At the end of a robot's forearm, the wrist tilts between two cheeks. Datum: tilt axis y, x forward, z up, y 0 mid-wrist.

- The wrist is 80 mm wide and sweeps a 93 mm radius.
- Tilt reducer, from −y: flange Ø76 on y −51, body Ø62, eight M3 on 69 mm.
- Opposite bearing: 60 x 78 x 10, at y 47 to 57.
- Stop plate on y 61: two M4 at x −52, z ±16.
- Motor 40 mm square, 105 long, across at x −190, its plate on y −56, held by four M4 at x −229 and −151, z ±10. A belt runs outside it to the reducer, at y −75 to −84.
- Forearm tube at x −316: spigot Ø40, six M6 on 54 mm, one 6 mm dowel at z 27. Four leads come through its middle.
- A hollow cover, 22 mm high, closes each side.
- A clip holds two of the leads on the +y side: one M5 at x −100, z −14.5.
- To zero the tilt, a 6 mm pin along y drops into a notch in the wrist and one in the +y cheek, at x 0, z −48.
- Peaks: 180 N at the tool, 131 mm from the tilt axis; 98 N m of roll.
- Light; IP54; 300 a year.

Most of this part is room: a gap for the wrist, a bay for the motor, and a pocket on each side for drive and leads. Two cores form the gap and the bay, and the mould itself forms the pockets, so I have it sand cast in A356-T6. Milled from solid it would start as a 13 kg block.

The gap is 86 mm wide, which leaves 3 mm on either side of the wrist. It reaches 100 mm behind the axis, 7 mm beyond the wrist's sweep. The side faces stand 136 mm apart, and pockets sunk to 54 mm from the middle leave an 11 mm floor in each cheek. Round the motor bay the walls are about 6 mm.

Reducer seat and bearing seat face each other across the gap. The bearing's bore is 0.3 mm deeper than it needs, so that the reducer alone locates the wrist sideways. The pocket at −y takes the motor's plate and the reducer; the belt runs 7 mm outside the side face, in the hollow of its cover. Two of the leads lie in the pocket at +y and rise into the other cover; the other two end at the motor, in its bay. Each cover is held by six M4 screws.

CAD program (CadQuery, mm):

```python
"""Fork."""

import math
import cadquery as cq

WAYS = {"+X": (1, 0, 0), "-X": (-1, 0, 0), "+Y": (0, 1, 0), "-Y": (0, -1, 0)}
PITCH = {3: 0.5, 4: 0.7, 5: 0.8, 6: 1}
STOCK = 3  # machining stock on castings
LEAD = 0.5  # lead-in chamfer
BEARING_PRESS = 0.02  # interference of a bearing's rings: m5 on the shaft, N7 in the bore
BEARING_FLOAT = 0.3  # between a support bearing and its bore's shoulder, so that the reducer alone locates the shaft
DOWEL_PRESS = 0.02


def on(way, at, a=0, b=0):
    """A place on a face, its z pointing out of it."""
    if way[1] == "X":
        return cq.Location(cq.Plane((at, a, b), (0, 1, 0), WAYS[way]))
    return cq.Location(cq.Plane((a, at, b), (1, 0, 0), WAYS[way]))


def circle_of(pcd, count, start=0):
    """Places on a bolt circle, at even steps."""
    angles = [math.radians(start + k * 360 / count) for k in range(count)]
    return [(pcd / 2 * math.cos(t), pcd / 2 * math.sin(t)) for t in angles]


def grid(across, up):
    return [(a, b) for a in across for b in up]


def both(size, centre=0):
    return centre - size, centre + size


def spin(profile):
    """Revolves a profile of (radius, level) about Z."""
    return cq.Workplane("XZ").polyline(profile).close().revolve(360, (0, 0, 0), (0, 1, 0)).val()


def holes(way, at, spots, profile):
    """Cutters of like holes in one face."""
    cutter = spin(profile)
    return cq.Workplane().newObject([cutter.moved(on(way, at, *p)) for p in spots])


def blind(d, depth, core, deep, point=140):
    """Profile of a hole finished to a depth, with the drilled hole running on below it."""
    tip = deep + core / 2 / math.tan(math.radians(point / 2))
    return [(0, 0), (d / 2, 0), (d / 2, -depth), (core / 2, -depth), (core / 2, -deep), (0, -tip)]


def tapped(way, at, spots, m, depth, through=False):
    if through:
        return holes(way, at, spots, [(0, 0), (m / 2, 0), (m / 2, -depth), (0, -depth)])
    core = round(m - PITCH[m] + 0.001, 1)
    return holes(way, at, spots, blind(m, depth, core, depth + 3 * PITCH[m]))


def reamed(way, at, spots, d, depth):
    return holes(way, at, spots, blind(d, depth, round(d - 0.2, 1), depth + 1.5))


def seat(way, at, steps):
    """A stepped bore in a face: (diameter, level of its floor), with its tolerance as a third word where it is a fit and has a lead-in."""
    profile, top = [(0, 0)], 0
    for d, floor, *fit in steps:
        low = -abs(floor - at)
        profile += [(d / 2 + LEAD, top), (d / 2, top - LEAD)] if fit else [(d / 2, top)]
        profile.append((d / 2, low))
        top = low
    return holes(way, at, [(0, 0)], [*profile, (0, top)])


BELT_PITCH = 5
J5_TEETH = (24, 24, 100)
NOTCH = 6
J5_ZERO = (48, -90)
CLIP_REACH = 14.5
NECK = 41
FORK_BACK, FORK_PILOT = -316, 40
FORK_SPOTS = circle_of(54, 6)
NECK_DOWEL = ((0, 27),)
FORK, FORK_TAIL, FORK_SIDE, FORK_GAP, FORK_THROAT, POCKET = 48, -266, 68, 43, -100, 37
WAVE_FLANGE = 76
WAVE_BODY = 62
WAVE_SPOTS = circle_of(69, 8, 22.5)
J5_FLANGE = -51
J5_PLATE = -56
J5_MOTOR_X = -(J5_TEETH[2] - J5_TEETH[0]) * BELT_PITCH / 2
J5_PLATE_SPOTS = grid(both(39, J5_MOTOR_X), both(10))  # between the belt's runs, where a key reaches them
SIDE_COVER_SPOTS = ((FORK_TAIL - 43, 0), *grid((-188, -74), both(43)), (43, 0))
WRIST_BEARING = 47
BAY_BACK, POCKET_FLOOR = -296, 54
J5_STOP_PAD = WRIST_BEARING + 14


def stadium(level, r, front=0):
    """An outline round the fork's tail and its front, facing -y."""
    return (
        cq.Workplane("XZ", origin=((FORK_TAIL + front) / 2, level, 0))
        .slot2D(front - FORK_TAIL + 2 * r, 2 * r)
    )


def fork_form():
    half = stadium(0, FORK + 1.2).extrude(FORK_SIDE, taper=1)
    neck = cq.Workplane("YZ", origin=(FORK_BACK, 0, 0)).circle(NECK).extrude(FORK_TAIL - FORK_BACK)
    form = half.union(half.mirror("XZ")).union(neck)

    # pockets: motor plate and reducer at -y, cables at +y
    pocket = stadium(FORK_SIDE + STOCK, POCKET, -3).extrude(FORK_SIDE + STOCK - POCKET_FLOOR, taper=3)
    form = form.cut(pocket).cut(pocket.mirror("XZ"))

    # pad of the motor plate
    motor_pad = (
        cq.Workplane("XZ", origin=(J5_MOTOR_X, -53, 0))
        .placeSketch(cq.Sketch().rect(100, 52).vertices().fillet(6))
        .extrude(-53 - J5_PLATE, taper=5)
    )
    # pad of the stop plate
    stop_pad = (
        cq.Workplane("ZX", origin=(-49.5, 53, 0))
        .placeSketch(cq.Sketch().rect(54, 27).vertices().fillet(6))
        .extrude(J5_STOP_PAD - 53, taper=5)
    )
    return form.union(motor_pad).union(stop_pad)


def fork_rooms():
    outline = (
        cq.Sketch()
        .polygon([(BAY_BACK, -24), (-279, -42.5), (FORK_THROAT - 7, -42.5), (FORK_THROAT - 7, 42.5),
                  (-279, 42.5), (BAY_BACK, 24), (BAY_BACK, -24)])
        .vertices(">>X[1]").fillet(17).reset()
        .vertices("<X").fillet(5).reset()
        .vertices(">X").fillet(8).reset()
    )
    bay = cq.Workplane("XZ", origin=(0, 47.5, 0)).placeSketch(outline).extrude(95)
    motor_window = cq.Workplane().box(56, 60, 46).edges("|Y").fillet(5).translate((J5_MOTOR_X - 3, -70, 0))
    cable_window = cq.Workplane().box(142, 60, 58).edges("|Y").fillet(12).translate((-201, 70, 0))
    gap = (
        cq.Workplane()
        .box(80 - FORK_THROAT, 2 * FORK_GAP, 140)
        .edges("|Z")
        .fillet(10)
        .translate(((80 + FORK_THROAT) / 2, 0, 0))
    )
    bore = cq.Workplane("XZ", origin=(0, 80, 0)).circle(27).extrude(160)
    return bay, motor_window, cable_window, gap, bore


fork = fork_form()
for room in fork_rooms():
    fork = fork.cut(room)

notch = (
    cq.Workplane("XZ", origin=(0, FORK_SIDE, 0))
    .center(0, -J5_ZERO[0] - 3)
    .slot2D(6 + NOTCH, NOTCH, 90)
    .extrude(FORK_SIDE - FORK_GAP + 1)
)

fork = (
    fork
    .cut(seat("-Y", -FORK_SIDE, ((WAVE_FLANGE + 0.6, J5_FLANGE), (WAVE_BODY, -FORK_GAP + 1, "H7"))))
    .cut(tapped("-Y", J5_FLANGE, WAVE_SPOTS, 3, -J5_FLANGE - FORK_GAP, True))
    .cut(tapped("-Y", J5_PLATE, J5_PLATE_SPOTS, 4, 11, True))
    .cut(tapped("-Y", -FORK_SIDE, SIDE_COVER_SPOTS, 4, 11))
    .cut(tapped("+Y", J5_STOP_PAD, grid((-52,), both(16)), 4, 11))
    .cut(seat("+Y", FORK_SIDE, ((78 - BEARING_PRESS, WRIST_BEARING - BEARING_FLOAT, "N7"), (73, FORK_GAP - 1))))
    .cut(tapped("+Y", FORK_SIDE, SIDE_COVER_SPOTS, 4, 11))
    .cut(tapped("+Y", POCKET_FLOOR, ((FORK_THROAT, -CLIP_REACH),), 5, 8))
    .cut(notch)
    .cut(seat("-X", FORK_BACK, ((FORK_PILOT, FORK_BACK + 5, "H7"), (24, -292))))
    .cut(tapped("-X", FORK_BACK, FORK_SPOTS, 6, 13))
    .cut(reamed("-X", FORK_BACK, NECK_DOWEL, 6 - DOWEL_PRESS, 9))
)

result = fork
```
